- One of two pivots on which a tilting welding head hangs and is clamped by hand.
- Datum: the outside of the head's 3 mm steel side wall; distances run outward. With the head level, the wall is flat from 17 mm below the pivot's axis to 13 mm above it, where its bend begins.
- Inward it joins that wall for good, in a 15 mm hole.
- It runs in a fixed boss with a 15 mm bore, which lies from 2 to 13 mm out.
- It carries a conical friction ring of phenolic laminate with a 23 mm bore, 4.5 mm long, which seats in the boss's inner end. The ring must turn with the pivot, and needs 0.5 mm of room to wear.
- An outer washer, 2 mm thick, lies on the boss's end and must turn with the pivot too.
- An M6 wing screw comes in from outside and pulls with 0.92 kN.
- Load: about 75 N across, and half of the head's 10 N m.
- No grease near the friction ring.
- 6,000 a year.

Four diameters on one axis make this a bar-turned piece. S355 is chosen because it welds well to the head's sheet.

A tail of 14.9 mm, 5.5 mm long, passes the wall and leaves 2.5 mm inside for the weld. Outside, a flange of 42 mm sits flat on the wall, though it reaches 4 mm past the flat below and 8 mm above. It is only 1.2 mm thick, which leaves 0.8 mm before it would meet the boss at 2 mm.

The friction ring is pressed on a straight-knurled seat of 23.08 mm, so it can't slip. The journal is 14.9 mm, for 0.1 mm of play in the boss. It ends at 12 mm, 1 mm inside the boss's end, so the screw clamps the washer on the boss and not on the pivot.

A 10 mm tenon with two flats, 8 mm across, turns the washer. It ends at 14.4 mm, 0.6 mm below the washer's outer face, and that is the wear it can follow. M6 runs right through. Journal, seat and thread are cut in one chucking, which keeps them in line.

The part in build123d (millimetres):

```python
"""Trunnion. The friction washer's seat is knurled straight."""

from build123d import *

LOW = (Align.CENTER, Align.CENTER, Align.MIN)
SIDES = (-1, 1)  # of the tenon's two flats: -y, +y
UPRIGHT_X = 89.5
CRADLE_W = 163
BOSS_D = 42
BOSS_T = 6
BOSS_L = 11
BOSS_BORE = 15
CONE_L = 4.5
CONE_SEAT, CONE_GAP = 23, 0.8  # the washer's bore; the gap between boss and trunnion's flange, which is left for wear
LAMINATE_PRESS = 0.08  # interference of every press fit in laminate
TRUNNION_T = UPRIGHT_X - BOSS_T - CRADLE_W / 2
TRUNNION_D, TRUNNION_L = BOSS_BORE - 0.1, TRUNNION_T + BOSS_L - 1
TENON_D = 10
TENON_FLATS = 8
TENON_L = 2.4
TRUNNION_SEAT, TRUNNION_TAIL = 15, 5.5  # the hole in the head's wall, and the tail that is welded inside it
TRUNNION_TAIL_D = TRUNNION_SEAT - 0.1
WING_D = 6


def half_section(*outline):
    """The half section of a turned piece, from (diameter, height) corners."""
    with BuildSketch(Plane.XZ, mode=Mode.PRIVATE) as section:
        Polygon(*[(d / 2, z) for d, z in outline], align=None)
    return section.sketch


TRUNNION_END, CONE_BACK, CONE_SEAT_D = TRUNNION_L + TENON_L, TRUNNION_T - CONE_GAP, CONE_SEAT + LAMINATE_PRESS
TRUNNION_FRONT = [(TENON_D - 0.6, TRUNNION_END), (TENON_D, TRUNNION_END - 0.3), (TENON_D, TRUNNION_L), (TRUNNION_D - 1.2, TRUNNION_L), (TRUNNION_D, TRUNNION_L - 0.6),
                  (TRUNNION_D, CONE_BACK + CONE_L), (CONE_SEAT_D - 0.8, CONE_BACK + CONE_L), (CONE_SEAT_D, CONE_BACK + CONE_L - 0.4), (CONE_SEAT_D, CONE_BACK), (BOSS_D, CONE_BACK)]
TRUNNION_BACK = [(BOSS_D, 0), (TRUNNION_TAIL_D, 0), (TRUNNION_TAIL_D, 0.6 - TRUNNION_TAIL), (TRUNNION_TAIL_D - 1.2, -TRUNNION_TAIL)]

with BuildPart() as trunnion:
    revolve(half_section(*TRUNNION_FRONT, *TRUNNION_BACK, (WING_D, -TRUNNION_TAIL), (WING_D, TRUNNION_END)), Axis.Z)
    with Locations(*[(0, side * (TENON_FLATS + TENON_D) / 2, TRUNNION_L) for side in SIDES]):
        Box(TENON_D, TENON_D, TENON_L, align=LOW, mode=Mode.SUBTRACT)

result = trunnion.part
```
